Design the flange that edges a lifting arm's web.

- The positioner has two arms, so 24 flanges are needed a year.
- Datum: tilt axis at the arm's nose; y to the rear, z up.
- Web: 40 mm thick, between 725 and 765 mm from the machine's mid-plane. Its nose has a radius of 204.9 mm. The top edge is level; the lower edge runs tangent from the nose and falls 8 deg to the rear. Both end at y = 1,970, against an upright end plate.
- A deck plate joins the flange's inner edge along the top, from y = 930 to the rear.
- Worst bending: 220 kNm at y = 1,120, where a 120 mm hole pierces the web at z = 70.
- Room: 670 to 840 mm from the mid-plane; a lift cylinder's barrel passes just inside it at y = 1,120.
- Painted indoors; exposed to spatter.

At the pierced section the web alone has about 1.45 million mm³, so 220 kNm would give 152 MPa. A flange of 140 x 20 mm above and below raises this to 2.89 million mm³ and halves the stress to 76 MPa.

The flange stands out 50 mm on each side of the web. That is 2.5 times its thickness, too stocky to buckle, and it gives the deck an edge to meet.

One strip of S355, about 4.6 m long, runs along the top, round the nose and back underneath. Separate strips would put butt welds at the nose. The strip is laser-cut and rolled to a 205 mm inner radius. The outer fibres stretch by 20 / (2 x 215) = 4.7%, which this steel takes cold. The 0.1 mm to the web is drawn shut with clamps as it is tacked.

The model, in FreeCAD:

```python
"""Arm band. The flange: one strip, rolled round the nose.

Drawn from the tilt axis with x to the rear and y up; z runs across the flange, from one edge.
"""

from math import cos, radians, sin, tan

import FreeCAD as App
import Part
from FreeCAD import Vector

ARM_R = 225
ARM_SLOPE = 8
ARM_REAR = 1970
BAND_W = 140
BAND_T = 20
BAND_R = ARM_R - BAND_T


def belly(y, r):
    """Height of the sloping lower edge that runs tangent from a nose of radius r."""
    return -r / cos(radians(ARM_SLOPE)) - y * tan(radians(ARM_SLOPE))


def side(r, end):
    """One side of the strip: the top edge, the nose of radius r and the sloping lower edge to its end."""
    top = Vector(0, r, 0)
    bottom = Vector(-r * sin(radians(ARM_SLOPE)), -r * cos(radians(ARM_SLOPE)), 0)
    return [
        Part.LineSegment(Vector(ARM_REAR, r, 0), top).toShape(),
        Part.Arc(top, Vector(-r, 0, 0), bottom).toShape(),
        Part.LineSegment(bottom, end).toShape(),
    ]


BAND_END_X = ARM_REAR - BAND_T * sin(radians(ARM_SLOPE))
BAND_END = Vector(BAND_END_X, belly(BAND_END_X, ARM_R), 0)
INNER_END = Vector(ARM_REAR, belly(ARM_REAR, BAND_R), 0)

outer = side(ARM_R, BAND_END)
inner = side(BAND_R, INNER_END)
lower_end = Part.LineSegment(BAND_END, INNER_END).toShape()
upper_end = Part.LineSegment(Vector(ARM_REAR, BAND_R, 0), Vector(ARM_REAR, ARM_R, 0)).toShape()

section = Part.Face(Part.Wire(outer + [lower_end] + inner[::-1] + [upper_end]))

result = section.extrude(Vector(0, 0, BAND_W))
Part.show(result)
```
